- Holds the ring finger's middle segment in a powered orthosis and links the shells before and behind it.
- Datum: the middle joint's axis, on the finger's centre line; x to the tip, y to the little finger, z out of the back.
- Joints: at x 0, z 0 and at x 22, z 0.7, both along y. From each neighbour a 5.94 mm journal stands out from y 11.2 to 14.45, closed by a screw head 8 mm across. The ears round them have a radius of 5.2 mm.
- Bends: 80° at the first joint, 48° at the second. Each ear has a nose, 3 mm thick and 7.5 mm long, that needs something to stop on.
- Overlap, with the finger straight: the fingertip's shell has a tab that reaches back to x 19.6, at y 5.3 to 6.8 and z 4.7 to 6.6. The shell behind has a notch for this part's tab, back to x −2.8, at y 4.9 to 7.8 and from z 4 up.
- Finger: 14.6 mm across, laid in from −y. No skin may be pinched in a fist.
- A sliding pack of steel leaves, 6 × 0.6 mm, passes over the back at z 9.1 and pushes or pulls with about 40 N, which is what friction should leave of the drive's 75 N.
- One per orthosis, 100 a year.

With the −y side open for the finger, both joints have to hang on one side. A side link 3.8 mm thick carries both eyes at y 11.45 and beyond, 0.25 mm clear of the neighbours' ears. The eyes are reamed to 6 mm and are 2.9 mm long. As the journals reach 0.1 mm further, the screws clamp the journals and not the link. Each head lies in a recess.

A web joins link and shell between the two ears, and its lower edge is the stop for both noses.

The shell is 1.2 mm of sintered PA12, shaped to the patient without tooling. It wraps 248° round the finger, so the finger clips in from the side. Along its back a raised land holds a T-slot, 6.5 mm wide and 1 mm high, whose floor falls away at both ends so that the leaves aren't kinked.

Both ends lean back toward the palm, which leaves room for the skin in a fist. Beside the slot, the wall steps past its neighbours.

The part in CadQuery (millimetres):

```python
"""Ring shell."""

from math import cos, radians, sin, tan
import cadquery as cq

RING = {"lengths": (45, 22, 20), "radii": (8.3, 7.3, 6.6)}
SHELL, JOINT_GAP = 1.2, 0.4
WRAP = (-110, 138)  # a shell clips on from the side: from the palm, over the little-finger side and the back
PIP_RELIEF = ((52, 3.5), (28, 1.8))
DIP_RELIEF = ((24, 1.8), (24, 2.6))
STEP, STEP_FOOT = 2.4, 0.6  # beside the strip the shells' walls step past each other at the middle and end joints: how far, and from what share of their radius up
STRIP_LIFT = 1.8
SLOT_HALF, SLOT_PLAY, SLOT_MOUTH, LIP = 3.25, 0.5, 2.1, 1.3
LEAD_OUT = (8, 3)  # at a joint the slot's floor falls away, so that the pulled leaf is not kinked: radius, reach
LAND = 4.9  # half the width of a shell's back
PIVOT = 6
EAR = 2.9
EAR_R = 5.2
LINK_GAP = 0.25
LINK = 3.8
LINK_EYE = 2.9
WAFER_HEAD = (8, 0.8, 4)  # the pivots' screw: head across and high, length
WEB_HALF, NOSE = 3, (7.5, 3)  # the web that carries a side link; reach and thickness of the ear's nose, which meets it at full flexion


def block(x0, x1, y0, y1, z0, z1):
    return cq.Workplane(origin=(x0, y0, z0)).box(x1 - x0, y1 - y0, z1 - z0, centered=False)


def peg(point, d, length):
    """A cylinder from a point along Y."""
    return cq.Workplane("XZ", origin=point).circle(d / 2).extrude(-length)


def polar(r, angle, centre=(0, 0)):
    return centre[0] + r * cos(radians(angle)), centre[1] + r * sin(radians(angle))


def outline(points, y=0):
    return cq.Workplane("XZ", origin=(0, y, 0)).polyline(points).close()


def sector(plane, r0, r1, a0, a1, centre=(0, 0)):
    middle = (a0 + a1) / 2
    return (
        plane.moveTo(*polar(r0, a0, centre))
        .threePointArc(polar(r0, middle, centre), polar(r0, a1, centre))
        .lineTo(*polar(r1, a1, centre))
        .threePointArc(polar(r1, middle, centre), polar(r1, a0, centre))
        .close()
    )


def open_ring(r, wrap, length, land=LAND):
    """Across the finger: an open ring with a raised land for the strip."""
    top = r + STRIP_LIFT + SLOT_PLAY + LIP
    foot = polar(r + SHELL - 0.15, 45)
    gap = [(0, 0), *(polar(3 * r, wrap[1] + (360 + wrap[0] - wrap[1]) * k / 3) for k in range(4))]
    return (
        cq.Workplane("YZ")
        .polyline([foot, (land, top), (-land, top), (-foot[0], foot[1]), (0, 0)])
        .close()
        .extrude(length)
        .edges("|X and >Z")
        .fillet(1.4)
        .union(cq.Workplane("YZ").circle(r + SHELL).extrude(length))
        .cut(cq.Workplane("YZ").circle(r).extrude(length))
        .cut(cq.Workplane("YZ").polyline(gap).close().extrude(length))
    )


def t_slot(length, z):
    return block(0, length, -SLOT_HALF, SLOT_HALF, z - SLOT_PLAY, z + SLOT_PLAY).union(
        block(0, length, -SLOT_MOUTH, SLOT_MOUTH, z, z + 7)
    )


def lead_out(x, r, end):
    """The slot's floor at a shell's front (1) or rear (-1) end."""
    radius, reach = LEAD_OUT
    centre = (x - end * reach, r + STRIP_LIFT - SLOT_PLAY - radius)
    return sector(cq.Workplane("XZ"), radius, radius + 1.8 * SLOT_PLAY, 90, 90 - end * 22, centre).extrude(SLOT_HALF, both=True)


def step_tab(r):
    """On a shell's rear end: the piece of its wall that reaches back past the joint."""
    y, z = LAND + JOINT_GAP, STEP_FOOT * r
    return (
        cq.Workplane("YZ", origin=(-STEP, 0, 0))
        .circle(r + SHELL + 0.1)
        .circle(r + 0.1)
        .extrude(STEP + EAR_R)
        .intersect(block(-STEP, EAR_R, y, y + r, z, z + r))
    )


def step_notch(x, r, rise):
    """In a shell's front end, for the next shell's tab; r is that shell's."""
    return block(x - STEP - JOINT_GAP, x, LAND, r + 0.5, STEP_FOOT * r + rise - JOINT_GAP, 20)


def relief(x, z, shape, end):
    """A shell's end at a joint, from the back down to the palm."""
    lean, back = shape
    return [
        (x - end * JOINT_GAP, 20),
        (x - end * JOINT_GAP, z + 4),
        (x - end * (JOINT_GAP + back), z),
        (x - end * (JOINT_GAP + back + 11 * tan(radians(lean))), z - 11),
    ]


def rim(x, r):
    """The bead on a shell's rear edge"""
    return sector(cq.Workplane("YZ", origin=(x, 0, 0)), r + 0.5, r + SHELL + 0.7, 42, 56).extrude(1.2)


def side_link(length, rise, y):
    r = EAR_R + 0.3
    profile = (
        cq.Sketch()
        .arc((-3, 0.6 - r), (-r - 2, 0), (-3, r - 0.6))
        .arc((-3, r - 0.6), (length * 0.3, r + 0.5), (length + 0.6, rise + r))
        .arc((length + 0.6, rise + r), (length + r, rise), (length + 0.6, rise - r))
        .arc((length + 0.6, rise - r), (length * 0.3, -r - 0.3), (-3, 0.6 - r))
        .assemble()
    )
    return (
        cq.Workplane("XZ", origin=(0, y, 0))
        .placeSketch(profile)
        .extrude(-LINK)
        .faces(">Y")
        .edges()
        .fillet(0.7)
    )


def middle_shell(length, r, r_next, face, wrap, reliefs):
    """A shell between two joints, with the side link that holds both pivots."""
    rise, link_y = r - r_next, face + LINK_GAP
    pivots = ((0, 0), (length, rise))
    ends = [*relief(0, 0, reliefs[0], -1)[::-1], *relief(length, rise, reliefs[1], 1)]
    web = [
        (4, -WEB_HALF),
        (length - NOSE[0] - 1, -WEB_HALF),
        (length - NOSE[0] - 1, rise - WEB_HALF),
        (length - 4, rise - WEB_HALF),
        (length - 4, WEB_HALF + 0.5),
        (4, WEB_HALF + 0.5),
    ]

    part = (
        open_ring(r, wrap, length)
        .union(rim(JOINT_GAP, r))
        .intersect(outline(ends).extrude(15, both=True))
        .union(outline(web, (r + link_y + 0.8) / 2).extrude((link_y - r + 0.2) / 2, both=True))
    )
    for x, z in pivots:
        part = part.cut(peg((x, 0, z), 2 * EAR_R + 1, link_y + 1))
    part = part.union(side_link(length, rise, link_y))
    for x, z in pivots:
        part = part.cut(peg((x, link_y, z), PIVOT, LINK))
        part = part.cut(peg((x, link_y + LINK_EYE, z), WAFER_HEAD[0] + 0.4, LINK))
    return (
        part.union(step_tab(r))
        .cut(step_notch(length, r_next, rise))
        .cut(t_slot(length, r + STRIP_LIFT))
        .cut(lead_out(0, r, -1))
        .cut(lead_out(length, r, 1))
    )


digit = RING

result = middle_shell(digit["lengths"][1], *digit["radii"][1:], digit["radii"][0] + EAR, WRAP, (PIP_RELIEF[1], DIP_RELIEF[0]))
```
